- Fits on the nose of an ultrasonic distance sensor that looks down at a crop, and shields it from the echoes of like sensors 1.5 m to the side.
- Datum: underside of the sensor's bracket, on the barrel's axis.
- Barrel: stainless steel, M30 × 1.5, ending 25 mm below the datum. A 5 mm thin nut under the bracket takes the first part.
- The sensor ignores echoes from nearer than 100 mm.
- Another sensor's view limits the room: 24 mm radius at 63 mm below the datum, shrinking by 0.32 mm for each further millimetre.
- It must not work loose as the cart rolls.
- Dry, dusty field; 9 a year.

The pipe screws straight onto the barrel and jams against the thin nut, which locks it without another part. It is turned from acetal, which runs on a stainless thread without seizing and weighs about 43 g.

The thread is 22 mm deep and the barrel fills 20 mm of it. Below the thread a straight 35 mm bore, wider than the barrel, gives the sound a free way down. The pipe is 58 mm long and reaches 38 mm past the barrel's end. An echo from its rim returns from well within the 100 mm that the sensor ignores.

The outside is 42 mm. That leaves a 3.5 mm wall and stays 3 mm inside the 24 mm radius at the lower end, so the neighbour's view is clear. How far the pipe cuts the side echoes has to be tried in the field.

The part in CadQuery (millimetres):

```python
"""Sound pipe. Screwed on the M30 x 1.5 barrel; it keeps the neighbours' echoes out.
Its upper end lies on z = 0, against the thin nut, 5 below the underside of the bracket."""

import cadquery as cq

SONAR_D = 30
PIPE_D, PIPE_L, PIPE_BORE, PIPE_THREAD = 42, 58, 35, 22

pipe = (
    cq.Workplane("XY")
    .circle(PIPE_D / 2)
    .extrude(-PIPE_L)
    .edges("%CIRCLE")
    .chamfer(1)
    .faces("<Z")
    .workplane(origin=(0, 0, -PIPE_L))
    .cboreHole(SONAR_D, PIPE_BORE, PIPE_L - PIPE_THREAD)
)

result = pipe
```
